- Supports a thin plywood deck from below, near the rear of a small boat's tray.
- Two side rails run past its ends, with inner faces 246 mm apart.
- Heights are from the rails' lower edge: the deck's underside is at 30 mm, and each rail has one hole for a 3.5 x 30 mm wood screw at 17 mm. The rails are 12 mm thick.
- Rain drains through 6 mm holes in the deck, centred 20 mm behind the bearer's centre line; keep them open.
- At worst the whole deck load, 20 N, rests on its middle.
- Wet, outdoors; five a year.

With 20 N at mid-span the bending moment is 20 x 246 / 4 = 1,230 N mm. A pine strip 12 mm thick and 30 mm high sees 0.7 MPa, so strength decides nothing here. The end screws do: a 3.5 mm screw in 12 mm of wood keeps 4.25 mm on each side, which helps against splitting.

The strip is sawn to 246 mm, so it just fits between the rails, and its 30 mm height brings its top to the deck, where it is glued. Each end has a 2.3 mm pilot hole, 23 mm deep, at 17 mm height. The screw reaches 18 mm past the rail, so it doesn't bottom.

It needs no rebate, because the deck's glue line also stops it turning about its single screws. It clears the drain holes by 11 mm. Paint protects the wood.

The part in build123d (millimetres):

```python
"""Aft bearer."""

from build123d import *

TRAY_W = 270
RAIL_T = 12
DECK_LEVEL = 30
BEARER_T = 12
BEARER_L = TRAY_W - 2 * RAIL_T
BEARER_SCREW = 17
WOOD_PILOT = 2.3
PILOT_DEPTH = 23
SHELF_SCREW_Y = 40
ON_BASE = (Align.CENTER, Align.CENTER, Align.MIN)
CUT = Mode.SUBTRACT
SIDES = (-1, 1)


def rod(d, z0, z1, mode=Mode.ADD):
    """A cylinder from z0 to z1 at each current location."""
    with Locations((0, 0, z0)):
        Cylinder(d / 2, z1 - z0, align=ON_BASE, mode=mode)


def block(x, y, z, mode=Mode.ADD):
    """A box between two values along each axis at each current location."""
    with Locations((sum(x) / 2, sum(y) / 2, sum(z) / 2)):
        Box(x[1] - x[0], y[1] - y[0], z[1] - z[0], mode=mode)


def both(size):
    return (-size / 2, size / 2)


length = BEARER_L
thickness = BEARER_T
height = DECK_LEVEL
end_screws = [BEARER_SCREW]
carries_shelf = False

with BuildPart() as part:
    block(both(length), both(thickness), (0, height))
    with Locations(*[Pos(s * length / 2, 0, z) * Rot(0, -90 * s, 0) for s in SIDES for z in end_screws]):
        rod(WOOD_PILOT, 0, PILOT_DEPTH, CUT)
    if carries_shelf:
        with Locations(*[(s * SHELF_SCREW_Y, 0, 0) for s in SIDES]):
            rod(WOOD_PILOT, 0, PILOT_DEPTH, CUT)

result = part.part
```
